Design the left half of a chest strap that joins the two shoulder pads of a back-assist suit. The right half overlaps it in front and carries two snap sockets, 42 mm apart.

Measure along the strap from the middle of the chest, positive to the wearer's left. In the loosest setting the sockets sit at +8 and −34 mm. The left pad's inner edge is at about +104. The strap goes under the pad there and is caught by rows of stitches through the pad, the farthest about 40 mm in from that edge.

The snaps are bought: 11 mm caps on 3 mm posts, set through the cloth. Wearers need at least two tighter settings. Allow for 24 N along the strap, the sideways share of the pull on a shoulder. It is worn over clothing and washed at 40 °C. Yearly need: 2,000.

Two tighter settings at the sockets' own pitch mean four studs, at −34, 8, 50 and 92 mm. The flap then closes at the loosest place, or 42 or 84 mm tighter. The last stud still clears the pad's edge.

The strap is polyester cloth, 25 mm wide and 1.2 thick. That leaves 7 mm of cloth on each side of an 11 mm cap. At a stud hole the section is (25 − 3) × 1.2 = 26 mm², so 24 N makes less than 1 MPa.

It comes woven to width, so the laser cuts only the two ends and the four 3 mm holes, in one pass. That keeps the holes at the pitch of the sockets and fuses their edges round the posts.

The free end stands 12 mm past the last stud. The other end runs some 50 mm under the pad, 10 past the farthest row of stitches. The whole piece is about 200 mm long.

CAD program (CadQuery, mm):

```python
"""Chest stud tape, bent as it is worn. The wearer faces -y, with +x to the wearer's left and z up.
The middle of the chest, from which the strap is measured, is at (0, -79, 646); u in the flat pattern is that measure."""

import math
import cadquery as cq

LINING = 0.5
PAD_FOAM = 3
WEBBING = 1.2
CHEST_BAND = 25
PAD_IN = -PAD_FOAM / 2 - LINING
BREASTBONE = (130, -55, 648, 43, 17, 40)
BREAST = (136, -52, 612, 49, 0, 40)
CHEST = (0, -79, 646, 0, 17)
CHEST_RADIUS = 8
CHEST_SEWN = 51
STUD_FIRST = 92
STUD_PITCH = 42
STUDS = 4
STUD_TAPE_END = -46
SNAP_POST = 3


def with_radius(row, radius):
    return (*row[:5], radius)


def panel(row):
    """The plane of a panel. Its x runs level to the right, as seen from outside."""
    x, y, z = row[:3]
    turn, tilt = math.radians(row[3]), math.radians(row[4])
    normal = (math.cos(tilt) * math.sin(turn), -math.cos(tilt) * math.cos(turn), math.sin(tilt))
    return cq.Plane(origin=(x, y, z), xDir=(math.cos(turn), math.sin(turn), 0), normal=normal)


def turned(v, axis, angle):
    """A vector turned round a unit axis, by an angle in radians."""
    return v * math.cos(angle) + axis.cross(v) * math.sin(angle) + axis * (axis.dot(v) * (1 - math.cos(angle)))


class Bend:
    """A rolled bend from a flat panel onto a panel of the body, h above that.
    A pattern is drawn in u (along) and v (across); run is the way gone round the bend."""

    def __init__(self, last, row, h):
        target = panel(row)
        self.last, self.radius = last, row[5] + h
        self.along = last.zDir.cross(target.zDir).normalized()
        self.ahead = self.along.cross(last.zDir)
        slide = target.zDir.cross(self.along)
        foot = target.origin - target.zDir * row[5]
        self.centre = foot - slide * (((foot - last.origin).dot(last.zDir) + self.radius) / slide.dot(last.zDir))
        angle = last.zDir.getAngle(target.zDir)
        self.width = self.radius * angle
        arm = last.origin - self.ahead * self.width - self.centre
        self.next = cq.Plane(
            origin=self.centre + turned(arm, self.along, angle),
            xDir=turned(last.xDir, self.along, angle),
            normal=turned(last.zDir, self.along, angle),
        )
        self.start = (self.centre - last.origin).dot(self.ahead)
        self.ahead_u, self.ahead_v = self.ahead.dot(last.xDir), self.ahead.dot(last.yDir)

    def on_v(self, v, run):
        """Where the line of that v is at a run of the bend."""
        return (self.start + run - v * self.ahead_v) / self.ahead_u, v

    def on_u(self, u, run):
        """Where the line of that u is at a run of the bend."""
        return u, (self.start + run - u * self.ahead_u) / self.ahead_v

    def at(self, spot, run, h):
        arm = self.last.toWorldCoords((*spot, h)) - self.ahead * run - self.centre
        return self.centre + turned(arm, self.along, run / self.radius)

    def seam(self, line, place, h):
        """A line of the pattern as it lies on the bend."""
        runs = [self.width * i / 24 for i in range(25)]
        return cq.Edge.makeSpline([self.at(line(place, run), run, h) for run in runs])

    def block(self, line, first, second):
        """The room between two lines of the pattern, with more height than the webbing."""
        a, b = (self.seam(line, first, h) for h in (-WEBBING, WEBBING))
        d, c = (self.seam(line, second, h) for h in (-WEBBING, WEBBING))
        sides = [cq.Face.makeRuledSurface(e, f) for e, f in ((a, b), (b, c), (c, d), (d, a))]
        ends = [
            cq.Face.makeFromWires(cq.Wire.makePolygon(points, close=True))
            for points in ([e.startPoint() for e in (a, b, c, d)], [e.endPoint() for e in (a, b, c, d)])
        ]
        return cq.Workplane(obj=cq.Solid.makeSolid(cq.Shell.makeShell(sides + ends)))

    def webbing(self):
        """The length of band that lies on the bend."""
        return (
            cq.Workplane(cq.Plane(origin=self.centre, xDir=self.last.zDir * -1, normal=self.along))
            .circle(self.radius + WEBBING / 2)
            .circle(self.radius - WEBBING / 2)
            .extrude(100, both=True)
            .intersect(self.block(self.on_v, -CHEST_BAND / 2, CHEST_BAND / 2))
        )


def stud_places(count):
    return [(STUD_FIRST - STUD_PITCH * k, 0) for k in range(STUDS - count, STUDS)]


side = CHEST_BAND / 2
chest = panel(CHEST)
first = Bend(chest, with_radius(BREASTBONE, CHEST_RADIUS), PAD_IN - WEBBING / 2)
second = Bend(first.next, BREAST, PAD_IN - WEBBING / 2)
end = first.on_v(0, first.width)[0] + CHEST_SEWN

# The flat length with the studs
studded = (
    cq.Workplane(chest)
    .polyline([(STUD_TAPE_END, -side), first.on_v(-side, 0), first.on_v(side, 0), (STUD_TAPE_END, side)])
    .close()
    .pushPoints(stud_places(STUDS))
    .circle(SNAP_POST / 2)
    .extrude(WEBBING / 2, both=True)
)

# The flat length between the bends
middle = (
    cq.Workplane(first.next)
    .polyline([
        first.on_v(-side, first.width),
        second.on_v(-side, 0),
        second.on_v(side, 0),
        first.on_v(side, first.width),
    ])
    .close()
    .extrude(WEBBING / 2, both=True)
)

# The square end runs over the second bend, and leaves a flat corner past it
corner = (
    cq.Workplane(second.next)
    .polyline([second.on_v(-side, second.width), (end, -side), second.on_u(end, second.width)])
    .close()
    .extrude(WEBBING / 2, both=True)
)
sewn = second.webbing().cut(second.block(second.on_u, end, end + 30))

result = (
    studded
    .union(first.webbing(), tol=1e-5)
    .union(middle, tol=1e-5)
    .union(sewn, tol=1e-5)
    .union(corner, tol=1e-5)
)
```
